- The thumb presses this key to make an electronic pipette draw and deliver, thousands of times a week.
- Depths are measured from the shell's outer face. The shell is 2 thick; its oval hole is 19 × 7.8 at the face and flares inwards.
- A rubber sheet 0.5 thick is stuck under the shell. Its oval hole, 18.6 × 7.4, should close on the key against splashes.
- Below the middle stands a switch button 3.5 across, its top 3.7 deep. It moves 0.25 at 1.6 N and returns the key.
- The key must never hold the switch pressed, whatever the tolerances, and must not fall out.
- Under the shell there is room for an oval of 22 × 10.8; the switch's body starts 6.7 deep.
- The thumb should find it by feel. It is wiped with 70% ethanol.
- 20,000 a year.

A visible, touched part in these numbers is a moulding, and ABS gives a good surface. The oval is 18.6 × 7.4 mm, a few hundredths larger where it passes the rubber, so the sheet hugs it while the shell's hole leaves about 0.2 mm all round. It stands 1.1 mm proud with a 1 mm edge radius, enough to feel.

A flange 1.3 mm wider all round and 1.2 mm thick keeps the key in. Its upper face lies 2.8 mm deep, 0.3 mm below the rubber, so stacked tolerances cannot preload the switch. A shallow seat, 4.6 mm across and 0.3 mm deep, takes the switch's button.

Solid, the middle would be over 5 mm thick and would sink. A slot 14 × 1.9 mm cores it from below and leaves 1.9 mm under the thumb. The 3.5 mm button bridges the slot and bears on both sides of it.

The model, in CadQuery:

```python
"""Pipetting key, from the upper face of its flange, which lies 2.8 below the shell's outer face; Z points out, to the thumb."""

from math import radians, tan
import cadquery as cq

DRAFT = 1
WALL = 2
OVAL = (9.3, 3.7)
KEY_PROUD = 1.1
KEY_FLANGE = 1.3
KEY_FLANGE_T = 1.2
MAT_T = 0.5
KEY_DEPTH = WALL + MAT_T + 0.3  # free play, so that the shell never holds a switch pressed
BOARD_DEPTH = 10.2
SWITCH_H = 6.5


def post(plane, d, length, draft=0.5):
    """A boss or core pin that widens away from the plane."""
    cone = cq.Solid.makeCone(
        d / 2, d / 2 + length * tan(radians(draft)), length, plane.origin, plane.zDir
    )
    return cq.Workplane(obj=cone)


def pad(plane, width, height, length, radius=0.4, draft=DRAFT):
    """A rib or pocket that widens away from the plane."""
    outline = cq.Sketch().rect(width, height).vertices().fillet(radius)
    return cq.Workplane(plane).placeSketch(outline).extrude(length, taper=-draft)


core_length = 14

button = (
    cq.Workplane("XY")
    .ellipse(OVAL[0] + 0.06, OVAL[1] + 0.06)
    .workplane(offset=KEY_DEPTH + KEY_PROUD)
    .ellipse(OVAL[0] + 0.01, OVAL[1] + 0.01)
    .loft()
    .faces(">Z")
    .edges()
    .fillet(1)
)
flange = (
    cq.Workplane("XY")
    .ellipse(OVAL[0] + KEY_FLANGE, OVAL[1] + KEY_FLANGE)
    .extrude(-KEY_FLANGE_T)
)
seat_plane = cq.Plane((0, 0, KEY_DEPTH + SWITCH_H - BOARD_DEPTH), (1, 0, 0), (0, 0, -1))
core_plane = cq.Plane((0, 0, 2), (1, 0, 0), (0, 0, -1))

result = (
    button.union(flange)
    .cut(post(seat_plane, 4.6, 1))  # seat for the switch
    .cut(pad(core_plane, core_length, 1.9, 3.5, 0.9))
)
```
